In a pill splitter, a plastic lid swings down on a tablet that lies on a ridge between two walls in a V. This part does the cutting. Positions are in mm, along the ridge ahead of the V's point and square above the ridge, with the lid shut.

- Tablets lie between 3 and 25 ahead and are up to 6 thick. Splitting takes up to 120 N, on the smallest over a length of 6.
- The lid's roof backs the part at 9.5 above the ridge. The edge must stop about 0.5 short of the ridge.
- Thermoplastic jaws, set to the part's thickness, cover its top 3. Three on one side, each 4.3 long, centre about 2.5, 13 and 24 ahead, with free space opposite.
- The rear end passes a 1.6 slot. Both ends must stay between 0 and 28 ahead.
- It must not pull out when stuck in a tablet.
- 2,000 cuts, rinsed in soapy water.
- 300,000 a year.

Rinsing and 2,000 cuts call for a stainless steel that hardens, so I take grade 420 at about 53 HRC. The roof at 9.5 mm and the 0.5 mm clearance set the width at 9 mm. A length of 25.4 mm covers the largest tablet.

Thickness is a matter of buckling. Under the smallest tablet, a bare strip 6 mm wide and 6 mm high, free at the edge, buckles at π² x 200,000 x 0.0625 / (4 x 6²) = 860 N when it is 0.5 mm thick. That is far above 120 N, and it leaves 0.55 mm each side in the slot.

Three 1.5 mm holes at 10.5 mm pitch lie beside the jaws, so that hot plastic can be staked through them. They only resist pulling out, since the back takes the cut.

The blank is stamped from soft strip with 0.3 mm corners, hardened, then ground from both sides to 22° included and passivated. The edge is straight, so the wheel runs out at both ends.

The part in OpenSCAD (millimetres):

```openscad
// Blade. The origin is the rear end of the edge, 0.55 ahead of the V's point and 0.5 above the ridge; -x runs ahead, +y up to the roof.

$fn = 96;

SMALL_R = 0.3;
BLADE_L = 25.4;
BLADE_W = 9;
BLADE_T = 0.5;
EDGE_ANGLE = 22;
BARE = 6;  // so much of the blade's width stands out of its seat
KEY_D = 1.5;  // a hot punch stakes a jaw into each of these holes
KEY_PITCH = 10.5;
KEYS = 3;
eps = 0.1;

function slant(angle) = tan(angle);

BLADE_OUTLINE = [[-BLADE_L, 0], [0, 0], [0, BLADE_W], [-BLADE_L, BLADE_W]];  // the edge lies along x
KEY_AT = [for (i = [0 : KEYS - 1]) [(i - (KEYS - 1) / 2) * KEY_PITCH - BLADE_L / 2, (BARE + BLADE_W) / 2]];

module blank() {
    linear_extrude(BLADE_T, center = true)
        difference() {
            offset(r = SMALL_R) offset(delta = -SMALL_R) polygon(BLADE_OUTLINE);
            for (p = KEY_AT) translate(p) circle(d = KEY_D);
        }
}

// Edge, ground from both sides
module grind() {
    run = BLADE_T / slant(EDGE_ANGLE / 2);
    rotate([90, 0, 90])
        linear_extrude(4 * BLADE_L, center = true)
            polygon([[0, 0], [run, BLADE_T], [-eps, BLADE_T], [-eps, -BLADE_T], [run, -BLADE_T]]);
}

module blade() {
    difference() {
        blank();
        grind();
    }
}

blade();
```
